Where a motor's encoder lead leaves the housing, the opening and the cable must both be sealed to IP65, and a tug on the cable must not reach the plug inside.

Positions are from the point where the cable's axis crosses the housing's seat.
- Cable: 6.2 mm across. The seat is tilted 15° from square to it, with its front edge farther out along the cable.
- The seat runs 11.7 mm forward and 9.5 mm rearward, is 28 mm wide at the front, and has a large plug opening in its middle.
- A lid closes 0.8 mm above the seat. It has an 8.5 mm cable hole in a roof 1.6 mm thick, whose top is 7 mm along the cable.
- Two 2.2 mm screws pass 8.2 mm either side of the cable. Four 1.8 mm feet of the lid reach the seat, in line with the screws, 8.4 mm ahead and 6.1 mm behind, measured square to the cable.
- A brass ring, 8.5 mm inside, 9.5 mm outside and 3 mm long, is available for crimping.

Make 100,000 a year.

One rubber part can seal both leaks, so I join a gasket and a cable sleeve in a single nitrile moulding.

The flange is 1 mm thick and covers the seat, plug opening included. The lid squeezes it by 0.2 mm, and the lid's feet pass through 2.2 mm holes to stop it there. Holes of the same size pass the screws.

The neck rises along the cable, so it leans 15° from square to the flange. Its 5.7 mm bore is 0.5 mm under the cable and grips it all round. At 8.5 mm outside it fills the lid's hole and ends flush with the roof.

Under the roof the brass ring is crimped round the neck. At 9.5 mm it is too large for the 8.5 mm hole, so a pull on the cable ends at the lid.

The mould parts at the flange, the widest section.

The model, in FreeCAD:

```python
"""Encoder grommet. A neck round the cable, and a flange that is the cap's gasket."""

import math
import FreeCAD as App
import Part
from FreeCAD import Vector

MOULD_DRAFT = 1
COVER_L = 20.5
GASKET_T = 1
HOOD_W = 28
HOOD_SLOPE = 30  # of the face that the cable leaves
HOOD_SEAT_SLOPE = 15  # of the seam under the cap
HOOD_CABLE = 11.7  # from the front, along the seam
HOOD_TOP = 7  # from the seam, along the cable
HOOD_SCREWS = [(0, -8.2), (0, 8.2)]
HOOD_FEET = [(x, y) for x in (-6.1, 8.4) for _, y in HOOD_SCREWS]
ENCODER_CABLE_D = 6.2
CABLE_GRIP = 0.5  # a grommet's bore is so much under its cable
CRIMP_RING = (8.5, 9.5, 3)


def tan(degrees):
    return math.tan(math.radians(degrees))


def polar(radius, degrees):
    return radius * math.cos(math.radians(degrees)), radius * math.sin(math.radians(degrees))


SEAM = App.Placement(Vector(0, 0, 0), App.Rotation(Vector(0, 1, 0), HOOD_SEAT_SLOPE - HOOD_SLOPE))


def hood_plan(front, back):
    """The hood's outline between two places along x; it narrows with the cover's draft."""
    narrow = HOOD_W / 2 - COVER_L * tan(MOULD_DRAFT)
    points = [(back, -narrow), (front, -HOOD_W / 2), (front, HOOD_W / 2), (back, narrow)]
    return Part.Face(Part.makePolygon([Vector(x, y, 0) for x, y in points + points[:1]]))


def hole(radius, x=0, y=0):
    """A cutter along the cable, longer than the part."""
    return Part.makeCylinder(radius, 4 * HOOD_TOP, Vector(x, y, -2 * HOOD_TOP))


seat = COVER_L / polar(1, HOOD_SEAT_SLOPE)[0]
flange = hood_plan(HOOD_CABLE - 0.5, HOOD_CABLE - seat).extrude(Vector(0, 0, GASKET_T))
flange = flange.transformed(SEAM.toMatrix())

# the neck ends at the seam
above = Part.makeBox(HOOD_W, HOOD_W, 2 * HOOD_TOP, Vector(-HOOD_W / 2, -HOOD_W / 2, 0))
neck = Part.makeCylinder(CRIMP_RING[0] / 2, 2 * HOOD_TOP, Vector(0, 0, -HOOD_TOP))
neck = neck.common(above.transformed(SEAM.toMatrix()))

grommet = flange.fuse(neck).removeSplitter()
grommet = grommet.cut(hole((ENCODER_CABLE_D - CABLE_GRIP) / 2))
for x, y in HOOD_SCREWS + HOOD_FEET:
    grommet = grommet.cut(hole(2.2 / 2, x, y))

result = grommet.removeSplitter()
Part.show(result)
```
